Inside a hollow servo motor, this shaft joins the magnet rotor, a resolver and the cam of a reducer, while a 16 mm spline shaft slides and turns through its middle. Air from a bellows also flows through it and needs at least 100 mm². Heights are from the motor's mounting face. Bearings of 25 mm bore, 7 mm wide, sit from −1 to 6 and from 60 to 67. The rotor, 27 mm bore, lies from 16 to 50; the steel ring behind its magnets is only 1.4 mm thick, too thin to carry all of their flux. The resolver's rotor has a 23 mm bore, from 73 to 81. The cam's hub, 24 mm bore, comes on from below, between −43.5 and −4, with an M3 set screw at −41. Peak torque is 0.96 N m at up to 5,300 rpm. 500 a year.

The torque is trivial: 0.96 N m gives about 0.7 MPa in the 2 mm wall at the hub. Magnetism and air decide instead.

Carbon steel C45 carries flux, and the 3.5 mm wall under the rotor helps out the thin ring; aluminium or austenitic stainless steel would not. A 20 mm bore leaves 2 mm round the sliding shaft, or 113 mm² for air.

The outside steps down from a 28 mm collar toward both ends, so each part slides on from its own side. The collar separates the lower bearing from the rotor. Beyond each bearing seat the diameter drops to 24.6 mm, which lets the bearings pass freely. The piece is turned from tube, and the two bearing seats are ground to a light press fit. A flat 0.5 mm deep takes the set screw, so its burr cannot jam the hub.

The part in build123d (millimetres):

```python
"""R rotor shaft."""

import math
from collections import namedtuple
from build123d import *

Round = namedtuple("Round", "start outer inner edge", defaults=(0.5,))
Gear = namedtuple("Gear", "pitch od spline_d spline_h ring_h hat outer_pcd inner_pcd inner_turns spline_seal hat_seal")
Race = namedtuple("Race", "bore od width")


def spaced(count, first=0):
    return [first + 360 * k / count for k in range(count)]


PLATE_LOW = 260
PLATE_H = 16
PLATE_TOP = PLATE_LOW + PLATE_H
FIT, PRESS = 0.03, 0.02  # the one comes off each spigot that enters an H7 bore, the other makes a press fit
GEAR17 = Gear(43.2, 80, 60, 8, 14, 3, 74, 54, spaced(8), 46, 64)
GEAR_PILOT = 2
ROTOR_BEARING = Race(25, 37, 7)


def gear_h(gear):
    return gear.spline_h + gear.ring_h + gear.hat


R_GEAR_Z = PLATE_LOW + GEAR_PILOT - gear_h(GEAR17)
R_CASE_H = 62
STATOR_Z = 18
ROTOR_BORE = 27
R_LOW_BEARING = -1
R_HIGH_BEARING = 60
R_CAP_H = 20
RESOLVER_Z = 11
RESOLVER_BORE = 23
R_HUB_D = 24
R_HUB_H = 35
R_HUB_SCREW_Z = -2
R_HUB_SEAT = -4.5
R_BORE = 20
R_SHAFT_END, R_SHAFT_FLAT = R_CASE_H + R_CAP_H, R_GEAR_Z + R_HUB_SCREW_Z - PLATE_TOP
R_SHAFT = Round(R_GEAR_Z + R_HUB_SEAT - PLATE_TOP, [(R_HUB_D - 0.01, R_GEAR_Z + R_HUB_H - PLATE_TOP), (ROTOR_BEARING.bore - 0.4, R_LOW_BEARING), (ROTOR_BEARING.bore + PRESS / 2, R_LOW_BEARING + ROTOR_BEARING.width), (28, STATOR_Z - 2),
                                           (ROTOR_BORE - FIT, R_HIGH_BEARING), (ROTOR_BEARING.bore + PRESS / 2, R_HIGH_BEARING + ROTOR_BEARING.width), (ROTOR_BEARING.bore - 0.4, R_CASE_H + RESOLVER_Z), (RESOLVER_BORE - FIT, R_SHAFT_END)], [(R_BORE, R_SHAFT_END)], 0.3)


def corners(start, rows):
    points = []
    for d, to in rows:
        first, last = d if isinstance(d, tuple) else (d, d)
        points += [p for p in ((first / 2, start), (last / 2, to)) if not points or math.dist(p, points[-1]) > 1e-6]
        start = to
    return points


def outline(piece):
    """A turned piece's half section as (radius, height): up the outside, down the inside. Edges are chamfered, but for those of narrow grooves."""
    end = piece.outer[-1][1]
    loop = corners(piece.start, piece.outer) + corners(piece.start, piece.inner or [(0, end)])[::-1]
    at = lambda k: Vector(*loop[k % len(loop)])
    turn = lambda k: (at(k) - at(k - 1)).normalized().cross((at(k + 1) - at(k)).normalized()).Z
    points = []
    for k, (r, z) in enumerate(loop):
        back, on = at(k - 1) - at(k), at(k + 1) - at(k)
        at_groove = any(turn(k + s) < 0 and turn(k + 2 * s) < 0 for s in (-1, 1))
        size = min(piece.edge, 0.35 * back.length, 0.35 * on.length)
        if r and turn(k) > 0.9 and not at_groove and size > 0.15:
            points += [(p.X, p.Y) for p in (at(k) + back.normalized() * round(size, 1), at(k) + on.normalized() * round(size, 1))]
        else:
            points.append((r, z))
    return points


def section(piece):
    with BuildSketch(Plane.XZ) as half:
        Polygon(*(outline(piece) if isinstance(piece, Round) else piece), align=None)
    return half.sketch


def flat_at(x, low=-100, high=100):
    with Locations((x, 0, low)):
        Box(40, 120, high - low, align=(Align.MIN, Align.CENTER, Align.MIN), mode=Mode.SUBTRACT)


with BuildPart() as shaft:
    revolve(section(R_SHAFT), Axis.Z)
    flat_at(R_HUB_D / 2 - 0.5, R_SHAFT_FLAT - 3, R_SHAFT_FLAT + 3)

result = shaft.part
```
